- Joins a toy quadcopter's propeller to its steel shaft. It stays on the shaft when the user changes the propeller.
- Datum: the top face of the shaft's upper bush, z up.
- Shaft: knurled end 1.3 mm across, from z = 0.3 to 3.7. Nothing else drives this piece or holds it on.
- Propeller: its pocket opens at z = 3.2 and ends at z = 7.9. It is 3.4 mm across with two flats 2.9 mm apart, tapering 0.6° a side. A 1.4 x 4 mm thread-forming screw comes from above, its head resting at z = 8.8.
- At rest the piece carries the rotor on the bush; in flight about 0.3 mm opens between them. The heights given here are for a gap of 0.2 mm.
- A fixed cover with a 4.7 mm hole surrounds it and must lift off over it.
- Loads: torque up to 5.0 mN·m, lift up to 0.39 N.
- 800,000 a year.

Both a press fit and a screw thread live in this small piece, and its lower face can rub on bronze. Acetal suits all three: it is springy, holds size in the mould and slides well.

The shaft's bore is 1.2 mm for the 1.3 mm knurl, and 3.5 mm deep. The bore is held to ±0.05 mm, because this grip alone carries torque and lift.

The neck is 4 mm across, so the cover passes over it. The spigot above is 3.3 mm with flats of 2.8 mm, 0.1 mm smaller than the pocket and with the same taper. Peak torque puts about 5.0 / 1.75 = 2.9 N on each flat's edge. The spigot's top lies at z = 7.9, against the pocket's end, so the screw clamps there and the shoulder stays 0.15 mm clear.

The screw's pilot hole is 3.5 mm deep and ends 0.7 mm above the shaft's bore. That leaves a closed wall between the two.

CAD program (CadQuery, mm):

```python
"""Propeller seat. The top face of the shaft's upper bush lies at z = 39.2 here."""

import math
import cadquery as cq

DRAFT, BORE_DRAFT = 1.0, 0.6
GAP = 0.15  # between mouldings that pass each other
SCREW_L = 4
PILOT = 1.1
KNURL_GRIP = 0.1
SHAFT_END_D = 1.3
SHAFT_END_L = 3.5
HUB_BORE = SHAFT_END_D - KNURL_GRIP
SEAT_Z = 39.4
SEAT_D = 4
SEAT_TOP = 47.1
SPIGOT_D = 3.3
SPIGOT_FLATS = 2.8
SHAFT_TOP = SEAT_Z + SHAFT_END_L
HUB_D = 5.2
HUB_Z = 42.4
HUB_POCKET_Z = 48
LEAD = 0.2
SHOULDER_Z = HUB_Z - GAP
PILOT_END = HUB_POCKET_Z - SCREW_L - 0.4


def lean(height, draft):
    return abs(height) * math.tan(math.radians(draft))


def turned(points):
    """A solid of revolution about the z axis, from (radius, z) points."""
    return cq.Workplane("YZ").polyline(points).close().revolve(360, (0, 0), (0, 1))


# Round with two flats; it is drafted, so that the propeller comes free as soon as it lifts.
spigot_lean = lean(SEAT_TOP - SHOULDER_Z, BORE_DRAFT)
flats = (
    cq.Workplane("YZ")
    .polyline([
        (-SPIGOT_FLATS / 2, SHOULDER_Z),
        (SPIGOT_FLATS / 2, SHOULDER_Z),
        (SPIGOT_FLATS / 2 - spigot_lean, SEAT_TOP),
        (-SPIGOT_FLATS / 2 + spigot_lean, SEAT_TOP),
    ])
    .close()
    .extrude(HUB_D, both=True)
)
spigot = (
    turned([
        (0, SHOULDER_Z),
        (SPIGOT_D / 2, SHOULDER_Z),
        (SPIGOT_D / 2 - spigot_lean, SEAT_TOP),
        (0, SEAT_TOP),
    ])
    .intersect(flats)
    .faces(">Z")
    .edges()
    .chamfer(0.2)
)

base = turned([
    (0, SEAT_Z),
    (SEAT_D / 2 - lean(SHOULDER_Z - SEAT_Z, DRAFT), SEAT_Z),
    (SEAT_D / 2, SHOULDER_Z),
    (0, SHOULDER_Z),
])

# A straight hole for the shaft end, with a lead-in.
bore = turned([
    (0, SEAT_Z),
    (HUB_BORE / 2 + LEAD, SEAT_Z),
    (HUB_BORE / 2, SEAT_Z + LEAD),
    (HUB_BORE / 2, SHAFT_TOP),
    (0, SHAFT_TOP),
])

# A drafted core hole for a thread-forming screw; it is PILOT across half way down.
pilot_lean = lean(SEAT_TOP - PILOT_END, BORE_DRAFT)
pilot = turned([
    (0, PILOT_END),
    ((PILOT - pilot_lean) / 2, PILOT_END),
    ((PILOT + pilot_lean) / 2, SEAT_TOP),
    (0, SEAT_TOP),
])
pilot_lead = turned([
    (0, SEAT_TOP - LEAD),
    (PILOT / 2, SEAT_TOP - LEAD),
    (PILOT / 2 + LEAD, SEAT_TOP),
    (0, SEAT_TOP),
])

result = base.union(spigot).cut(bore).cut(pilot).cut(pilot_lead)
```
